A sensor lead runs down the leg of a walking exoskeleton and into a small plastic case on the outside of the foot. The part wanted here holds the lead where it enters.

- Lead: braided, 3.4 mm in diameter, already fitted with a plug that is wider than the braid. Its axis lies 9.4 mm above the flat metal flange on which the case sits.
- The case goes on last, straight down onto the flange. Closed, it leaves 12 mm of height inside. The inner edge between its roof and end wall is rounded, except for 12.6 mm in line with the lead, where it is square. A circuit board begins 16 mm behind that wall.
- The end wall has a notch 4.4 mm wide, open towards the flange, for the lead.
- A tug on the lead must not reach the plug.
- The foot must come off in service without cutting the lead or removing its plug.
- Splashes and dust at floor level. Quantity: 200 a year.

Since the plug can't pass through a 3.4 mm hole, the lead has to be laid in from the side. A rubber block with a slit does that: the slit runs from the hole to one edge, parallel to the flange, and is 0.3 mm wide.

The block is 12 mm wide, to fit the square part of the case's inner edge, and 6 mm thick, so it is cut from 6 mm sheet. Its free height is 13 mm under a roof at 12 mm. Closing the case squeezes it by 1 mm, which shuts the slit and clamps the braid. The open case at both sides gives the rubber somewhere to bulge.

That grip alone doesn't keep a tug from the plug. In rubber of 60 Shore A, about 3.6 MPa, 1 mm of squeeze over the 9.6 mm above and below the lead gives 0.38 MPa. On 3.4 x 6 mm that is 8 N, and with a friction of 0.7 on both faces the braid slips at about 11 N; a snagged lead pulls harder. So before the case goes on, a cable tie 2.5 mm wide is drawn tight round the braid, close behind the block and with its head to the side. It can't pass the 4.4 mm notch, and it comes out sideways with the lead. The rubber gives under it: at a pull of 50 N, the 39 N beyond the block's own grip press on about 25 mm² of strap and head, and sink the tie some 2.6 mm into the 6 mm block. So the tie is set with 3 mm of slack between it and the plug, in a bow to the side. Even bent to a radius of 3.4 mm, the braid needs about 12 mm of run for that bow, and the board begins 7.5 mm behind the tie. So the socket has to be placed with the plug's back at least 5 mm in from the board's edge, and the board left bare under the bow. The squeeze lowers the lead by 0.8 mm, which leaves 1.7 mm under the roof for a strap about 1.1 mm thick. The tie is a bought part, one for each block, so the model below has only the block.

The hole is as wide as the lead and sits 9.4 mm above the base, in line with the case's notch. Bonded to the flange, the block stays put when the case is lifted, and the lead can then be drawn out sideways.

The part in CadQuery (millimetres):

```python
"""Lead grommet. The plugged lead is laid in through the slit, which the foot case presses shut.

The flange's face lies at Y = 10, and the lead runs along Z.
A cable tie round the lead, close behind the block at Z = 6, keeps a tug from the plug.
"""

import cadquery as cq

FOOT_LEAD_D = 3.4
BAR_T = 10
FOOT_T = 5
GROMMET_W = 12
GROMMET_H = 13
GROMMET_T = 6
FOOT_LEAD_Z = 19.4
FLANGE_Z = BAR_T / 2 + FOOT_T

block = (
    cq.Workplane("XY", origin=(0, FLANGE_Z, 0))
    .box(GROMMET_W, GROMMET_H, GROMMET_T, centered=(True, False, False))
    .edges("|Z")
    .fillet(0.5)
)

lead = cq.Workplane("XY", origin=(0, FOOT_LEAD_Z, 0))
bore = lead.circle(FOOT_LEAD_D / 2).extrude(GROMMET_T)
slit = lead.box(GROMMET_W, 0.3, GROMMET_T, centered=(False, True, False), combine=False)

result = block.cut(bore).cut(slit)
```
